This bracket hangs a walking track from a level steel arm in a gait trainer. Take the middle of the arm's underside as datum.

- The arm is 50 mm square with 5 mm corner radii. An M6 threaded insert sits in the middle of its top face.
- The track crosses at right angles below. It is 100 mm wide, and its top plate touches the arm's underside.
- Four M8 screws go down into the track, 57 mm to each side of the arm's centre line and 25 mm to each side of the track's. They carry washers of 23 mm diameter.
- The track's position along the arm varies by up to 4 mm either way.
- Load at rest with one patient at the end of the track: 1.4 kN down, with a 250 N m couple about the arm's axis. A fall triples both, and a second patient near the same end adds to them.
- Make 360 a year for indoor use.

Hanging the track over the arm makes the load rest on steel, not on the M6 screw. I weld S355 plates into a hat: the crown lies on the arm and two feet take the track's screws.

The plates are 100 mm wide, as wide as the track, and 12 mm thick in the crown, 10 mm in legs and feet. The legs stand 60 mm apart inside, 5 mm clear of the arm on each side. The foot is flat from 40 to 70 mm, which seats a 23 mm washer centred at 57 mm and leaves 5.5 mm for the weld along the leg. A slot in the crown lets the bracket shift 4 mm either way along the arm.

The couple presses the crown on one edge of the arm's top flat and the track's plate on the opposite edge below, each 20 mm off centre. So the crown carries (250/0.02 + 1400)/2 = 6.95 kN, and the worse foot 6.95 × (57 + 20)/114 = 4.7 kN. A folded 5 mm strip is too weak for that. Its foot has a 24.5 mm lever: on 417 mm³ that is 276 MPa, and I estimate 317 MPa in the bend. Its crown is worse off: at the pressed edge the lever is 37 mm, and 4.7 kN × 37 mm / 417 mm³ = 417 MPa is past the 355 MPa yield with the patient at rest. A fall would bring 1250 MPa there and 950 MPa to the bend, 2.7 times yield, and bend crown and foot open.

Hence the thicker plates. They are welded with full penetration because there is no room to bend them: a 10 mm inside bend would reach out to 50 mm, under the washer, which starts at 45.5 mm. A fall, with a second patient at rest at the same end, brings four times the load, or 18.8 kN on the worse foot. The foot then sees 18.8 kN × 22 mm / 1667 mm³ = 248 MPa and the crown 18.8 kN × 37 mm / 2400 mm³ = 290 MPa, both below yield. Crown, feet and their welds remain the weak spots, to be tested with two patients' load at the same end, one of them falling.

All five screws must be 5 mm longer than a 5 mm strip would take. I ask the designer of the track's joint for four M8 x 35 and one M6 x 25.

The plates are laser-cut, and welded in a jig. The legs stand on the feet and under the crown, so no weld reaches the faces that clamp the track. The clamping faces stay free of paint.

The part in OpenSCAD (millimetres):

```openscad
// Saddle.

$fn = 96;

TUBE = 50;
LANE_X = 25;
SADDLE_W = 100;
SADDLE_INSIDE = 60;
SADDLE_BOLT = 57;
SADDLE_REACH = 70;
SADDLE_T = 10;
SADDLE_CROWN_T = 12;  // a fall, with a second patient at the same end, brings 248 MPa to the foot and 290 MPa to the crown
SADDLE_SCREW_HOLE = 6.6;
SADDLE_FLOAT = 4;  // a slot lets it follow the rolled rail along the arm
RAIL_BOLT_HOLE = 9;
SADDLE_HOLES = [for (y = [-SADDLE_BOLT, SADDLE_BOLT], x = [-LANE_X, LANE_X]) [x, y]];
eps = 0.01;

// crown, legs and feet are plates, welded with full penetration
module profile() {
    difference() {
        union() {
            translate([-SADDLE_INSIDE / 2 - SADDLE_T, 0])
                square([SADDLE_INSIDE + 2 * SADDLE_T, TUBE + SADDLE_CROWN_T]);
            translate([-SADDLE_REACH, 0])
                square([2 * SADDLE_REACH, SADDLE_T]);
        }
        translate([-SADDLE_INSIDE / 2, -eps])
            square([SADDLE_INSIDE, TUBE + eps]);
    }
}

module slot() {
    hull()
        for (x = [-SADDLE_FLOAT, SADDLE_FLOAT])
            translate([x, 0])
                circle(d = SADDLE_SCREW_HOLE);
}

difference() {
    rotate([90, 0, 90])
        linear_extrude(height = SADDLE_W, center = true)
            profile();

    for (p = SADDLE_HOLES)
        translate([p[0], p[1], -eps])
            cylinder(d = RAIL_BOLT_HOLE, h = SADDLE_T + 2 * eps);

    translate([0, 0, TUBE - eps])
        linear_extrude(height = SADDLE_CROWN_T + 2 * eps)
            slot();
}
```
